This is the floor of a 166 kg polishing robot; the chassis stands on it and hangs from it, over wet stone, with van jolts of 5 g. 120 a year.

Datum: centreline, 255 ahead of the drive axle; x rearward.
- Posts, 25 square: (−262, ±195), (110, ±225), (345, ±225)
- Castor brackets below: (−310, ±148)
- Drive cradle, welded flat below: x 185 to 325, y ±228
- Sleepers for the 40 kg battery, 22 wide, welded on top: x 133 to 322, y ±78 and ±234
- Lift towers: x −334 to −225, y ±116
- Tyres, 200 across: y 260 to 310, rising 15 past the underside
- Moving head passes through: x −189 to 70, y ±125
- Skirt forks grip an edge at x 55, y 318 to 338
- M12 sensors: (105, ±322), (366, ±311); M12 nozzle: (−286, 0)
- Cable bushings, 30: (371, ±42), (−305, ±176)
- M5 bumper rails: x −354 and −294, y ±55
- M4: scanner 40 × 40 about (−339, 0); pump 30 × 56 about (−130, 195); skirt (−215, ±231); guards (−233 and −197, ±168); switches (−317 and −307, ±98)

Everything meets in one plane, so the part is a flat plate: laser-cut from 5 mm S355, with the small holes drilled and tapped in a jig. It needs no bend, because posts and brackets welded to it give the depth.

The head's opening is 304 × 292. That clears the moving parts and leaves room behind them for air. It also leaves only 99 mm of plate on either side, which is why I take S355 rather than S235. The corners have a radius of 15, to keep cracks from starting there.

Beside the wheels the edge draws in to y 245, 15 clear of the tyres. Ahead of them a wing reaches y 336 for the skirt's fork and a floor sensor; behind them a second wing reaches 324 for the other sensor.

Pump, skirt and guard screws get M4 threads in the plate, so nobody has to hold nuts below it. Scanner, rails and switches have threads of their own, so they get clearance holes.

CAD program (CadQuery, mm):

```python
"""Base plate."""

import cadquery as cq

SIDES = (-1, 1)
CLEAR = {3: 3.4, 4: 4.5, 5: 5.5, 6: 6.6, 8: 9}
LEDGE_PAD = (-215, 231)
SKIRT_CLEAT_X = 55
BASE_T = 5
BASE_TAIL = 400
BASE = [(-372, 0), (-369, 115, 60), (-352, 180, 40), (-330, 201, 40), (-245, 226), (-218, 239, 10), (-195, 245), (SKIRT_CLEAT_X - 30, 245, 10), (SKIRT_CLEAT_X - 14, 336, 8), (119, 336, 8), (135, 245, 10),
        (336, 245, 10), (352, 324, 8), (376, 324, 10), (BASE_TAIL, 215, 60)]
WELL = (-192, 112, 146)  # the head's opening: front, back, half width
GUARD_AT = (-215, 151)
GUARD_HOLES = [(-18, 17), (18, 17)]
BUSHING_D, TAIL_WAY, NOSE_WAY = 30, (371, 42), (-305, 176)
BASE_WAYS = [(x, s * y) for x, y in (TAIL_WAY, NOSE_WAY) for s in SIDES]
FLANK_DROPS = [(105, 322), (366, 311)]
GUIDE_Y = 55
GUIDE_X = -324
GUIDE_HOLES = 60
BUMPER_SWITCH_AT = (-312, 92)
BUMPER_SWITCH_HOLES = [(-5, 6), (5, 6)]
PUMP_AT, PUMP_HOLES, NOZZLE_X, BARREL_D = (-130, 195), (30, 56), -286, 12
SCANNER_X = -339
SCANNER_HOLES = (40, 40)


def grid(a, b):
    return [(i * a / 2, j * b / 2) for i in SIDES for j in SIDES]


def moved(points, x, y):
    return [(a + x, b + y) for a, b in points]


def both(half):
    """A half outline and its mirror image about y = 0."""
    return half + [(p[0], -p[1], *p[2:]) for p in half[::-1] if p[1]]


def drill(body, d, places):
    return body.faces(">Z").workplane(origin=(0, 0, BASE_T)).pushPoints(places).hole(d)


SIDE_PADS = [(LEDGE_PAD[0], s * LEDGE_PAD[1]) for s in SIDES]
GUARD_SCREWS = [(GUARD_AT[0] + x, s * (GUARD_AT[1] + y)) for s in SIDES for x, y in GUARD_HOLES]
DROPS = [(x, s * y) for x, y in FLANK_DROPS for s in SIDES]
SWITCH_SCREWS = [(BUMPER_SWITCH_AT[0] + x, s * (BUMPER_SWITCH_AT[1] + y)) for s in SIDES for x, y in BUMPER_SWITCH_HOLES]
GUIDE_SCREWS = [(GUIDE_X + a * GUIDE_HOLES / 2, s * GUIDE_Y) for s in SIDES for a in SIDES]

outline = both(BASE)
plate = cq.Workplane("XY").polyline([p[:2] for p in outline]).close().extrude(BASE_T)
for p in outline:
    if len(p) > 2:
        corner = cq.selectors.NearestToPointSelector((p[0], p[1], BASE_T / 2))
        plate = plate.edges(corner).fillet(p[2])

well = (
    cq.Workplane("XY")
    .center((WELL[0] + WELL[1]) / 2, 0)
    .rect(WELL[1] - WELL[0], 2 * WELL[2])
    .extrude(BASE_T)
    .edges("|Z")
    .fillet(15)
)
plate = plate.cut(well)

plate = drill(plate, BUSHING_D, BASE_WAYS)
plate = drill(plate, CLEAR[4], moved(grid(*SCANNER_HOLES), SCANNER_X, 0))
plate = drill(plate, 4, moved(grid(*PUMP_HOLES), *PUMP_AT) + SIDE_PADS + GUARD_SCREWS)
plate = drill(plate, CLEAR[4], SWITCH_SCREWS)
plate = drill(plate, CLEAR[5], GUIDE_SCREWS)
plate = drill(plate, BARREL_D + 0.5, [(NOZZLE_X, 0), *DROPS])

result = plate
```
